Inside a drone's battery, the cells stand in a plastic holder with copper plates on top. This part keeps the pack's two poles apart and carries the main fuse.

Datum: the middle of the holder's top face; x to the right, y to the rear.
- Two end plates, 0.4 mm thick, have the full 50 V between them. They face each other across y = 0 with 12.5 mm between them, from x = -51 out past the holder's edge at x = -69.
- The next plate's edge is at x = -38.7. Nothing may lie on copper.
- Fuse in its holder: 20 wide, 54 long, 16 mm high, 24 g, centred at x = -43. Its two ears, 2 mm thick, have 2.4 mm holes at y = -31 and 31.
- The lid's inside is 26.6 mm above the datum.
- Loads: 3 g landings, and the pull of two stiff 5.5 mm leads.
- The material must be UL 94 V-0. 120 a year.

Barrier and fuse seat meet at the same spot, so one T-shaped piece does both jobs. It is printed flat on its base from PC-ABS V0 and bonded to the holder.

The barrier is a wall 2.5 mm thick and 8 mm high along y = 0, from x = -72 to the fuse's centre line. It leaves 5 mm to each end plate, so along the wall a loose washer or strand can't easily bridge them. The plates face each other out to x = -70.25. A wall that stopped at the holder's edge would end 1.25 mm too soon, and a strand could lie across both just past its end. So this one runs on 3 mm beyond the edge, which takes it 1.75 mm past the ends of those facing edges.

The fuse's bar is 6 mm wide. It fits between copper at x = -51 and x = -38.7 and touches neither. It ends in round posts under the fuse's ears, each with a 1.8 mm pilot hole for a 2.2 mm thread-forming screw.

The height of 8 mm settles two things. It holds the fuse, which is wider than the bar, 7.6 mm above the plates, and it gives a 9.5 mm screw 7.5 mm of thread. With the 16 mm fuse on top, 2.6 mm remain under the lid.

The model, in CadQuery:

```python
"""Pack divider. Bonded on the upper holder: it stands between the two end plates and carries the fuse."""

import cadquery as cq

PILOT = {2.2: 1.8, 2.9: 2.3}  # holes for thread-forming screws
HOLDER_W = 138
FUSE_X = -43
FUSE_EAR = 31
FUSE_LIFT = 8
FUSE_BAR = 6
DIVIDER_T = 2.5
DIVIDER_OUT = 3  # beyond the holder's edge, and so past the end plates' facing edges

posts = [(FUSE_X, -FUSE_EAR), (FUSE_X, FUSE_EAR)]
divider_l = FUSE_X + HOLDER_W / 2 + DIVIDER_OUT

divider = (
    cq.Workplane("XY")
    .center(FUSE_X, 0)
    .slot2D(2 * FUSE_EAR + FUSE_BAR, FUSE_BAR, 90)
    .extrude(FUSE_LIFT)
    .union(
        cq.Workplane("XY")
        .center(FUSE_X - divider_l / 2, 0)
        .rect(divider_l, DIVIDER_T)
        .extrude(FUSE_LIFT)
    )
    .cut(cq.Workplane("XY").pushPoints(posts).circle(PILOT[2.2] / 2).extrude(FUSE_LIFT))
)

result = divider
```
